We need a spring that throws open the cab of a transforming toy by 90 degrees. It sits round a 2 mm hinge pin, between two lugs 5.2 apart. With the cab shut, one end presses on a cab surface 1.7 below the pin's centre, which runs from 2.5 to 6 ahead of it; the other presses on a torso wall 1.7 behind the centre, which rises 7.5 above it. It must give at least 10 N mm shut, and still 2 N mm fully open so that the cab doesn't rattle. The toy is kept indoors, and 300,000 are made a year.

Torque must not fade too far over 90 degrees, which calls for many turns and a large preload in only 5.2 of width.

- Wire of 0.45 at a mean diameter of 3.0 leaves 2.55 inside, free on the 2 mm pin. The outer radius of 1.7 suits both seats.
- With 8.25 turns the rate is 206,000 × 0.45⁴ / (64 × 3 × 8.25) = 5.3 N mm per radian. Wound by 120 degrees when shut, it gives 11 N mm; 30 degrees remain when open, or 2.8 N mm.
- The coil is 4.6 long with 0.05 between turns, so it fits the lugs without binding.
- The odd quarter turn sets the two 5 mm legs square to each other when shut, one along the cab's surface and one up the torso's wall.
- Bending stress is 32 × 11.2 / (π × 0.45³) = 1,250 MPa, which calls for hard-drawn spring wire.

The legs are straight, so the spring comes off a coiling machine finished.

The model, in build123d:

```python
"""Chest spring, drawn as the shut cab winds it: the pin's axis is z, up is y and ahead is -x.

It is coiled with 120 degrees less: 7.92 turns at a mean diameter of 3.13.
"""

import math
from build123d import *

CHEST_SPRING = (0.45, 3, 8.25, 5, 120)
COIL_GAP = 0.05


def spring_path(spring, hand=1):
    """Leg, coils and leg of a torsion spring about z, as it sits in the toy with the cab shut; wound right-handed (1) or left-handed (-1)."""
    wire, mean, turns, leg, _ = spring
    pitch = wire + COIL_GAP
    coils = Edge.make_helix(pitch, pitch * turns, mean / 2, center=(0, 0, -pitch * turns / 2), lefthand=hand < 0).rotate(Axis.Z, -90 * hand)
    return [Edge.make_line(coils @ 0 - Vector(leg, 0), coils @ 0), coils, Edge.make_line(coils @ 1, coils @ 1 + Vector(leg, 0).rotate(Axis.Z, 360 * turns * hand))]


spring = CHEST_SPRING
hand = 1

first, coils, last = spring_path(spring, hand)
pieces = math.ceil(2 * spring[2])
path = Wire([first, *(coils.trim(k / pieces, (k + 1) / pieces) for k in range(pieces)), last])
with BuildPart() as part:
    with BuildSketch(Plane(first @ 0, z_dir=first % 0)):
        Circle(spring[0] / 2)
    sweep(path=path)

result = part.part
```
